Something has to hold a small loudspeaker against its seat in the front of a toy, without rattle and without bending its frame. All depths run rearward from that seat.

- Speaker: 27 mm across, 4 g; frame back at 2.4 to 2.8; magnet 14 mm across, its back at 4.6.
- Foam pad on the magnet: 13 mm across, 3 mm thick when free, to be pressed to 2 mm.
- Two screw bosses, 4.8 mm across, 19 mm either side of the speaker's axis, tops at 6.6, for 2.3 mm tapping screws.
- The seat is open below, so the speaker must also be kept from sliding out sideways in a drop.
- Dry indoor use; 100,000 pieces a year.

Since the bosses end 2 mm behind the magnet, a flat strip across them squeezes the foam by about a third, whatever the screwdriver does. The strip is 1.6 mm thick and 6.4 wide, and swells to a 16.8 mm disc over the magnet.

The open seat is the other problem. A ring under the disc reaches 3.5 mm forward, past the 2 mm of foam, and so surrounds the last 1.5 mm of the magnet. Its bore is 14.2 mm at the root and opens by a degree, so it finds the magnet by itself and stops 0.3 mm short of the frame.

ABS is stiff enough for 4 g of speaker. The piece has no undercut and comes from a plain two-plate mould, parted in the thickness of the strip.

CAD program (build123d, mm):

```python
"""Speaker clamp. The origin is on the speaker's axis, level with the tops of the screw bosses, 6.6 behind the speaker's seat; z runs to the rear."""

import math
from build123d import *

THIN = 1.6
DRAFT = 0.6
GAP = 0.2
SHELL_SCREW, SMALL_SCREW, SWITCH_SCREW = 2.6, 2.3, 2
CLEAR = {SHELL_SCREW: 2.8, SMALL_SCREW: 2.5, SWITCH_SCREW: 2.2}
SPEAKER_Y = 67.5
MAGNET_D = 14
FOAM_SQUEEZED = 2
CLAMP_SCREWS = [(side * 19, SPEAKER_Y) for side in (-1, 1)]


def pin(at, d, z0, z1, draft=DRAFT):
    """A round boss or core pin of diameter d at z0, which narrows toward z1 (widens, if the draft is negative)."""
    place, long = Plane((*at, z0), x_dir=(1, 0, 0), z_dir=(0, 0, z1 - z0)), abs(z1 - z0)
    return Solid.make_cone(d / 2, d / 2 - long * math.tan(math.radians(draft)), long, place) if draft else Solid.make_cylinder(d / 2, long, place)


with BuildPart() as clamp:
    with BuildSketch():
        SlotCenterToCenter(math.dist(*CLAMP_SCREWS), 6.4)
        Circle(MAGNET_D / 2 + 1.4)
        with Locations([(x, 0) for x, _ in CLAMP_SCREWS]):
            Circle(CLEAR[SMALL_SCREW] / 2, mode=Mode.SUBTRACT)
    extrude(amount=THIN)
    add(pin((0, 0), MAGNET_D + 2.8, 0, -FOAM_SQUEEZED - 1.5, 1))  # ring that centres the magnet
    add(pin((0, 0), MAGNET_D + GAP, 0, -FOAM_SQUEEZED - 1.5, -1), mode=Mode.SUBTRACT)

result = clamp.part
```
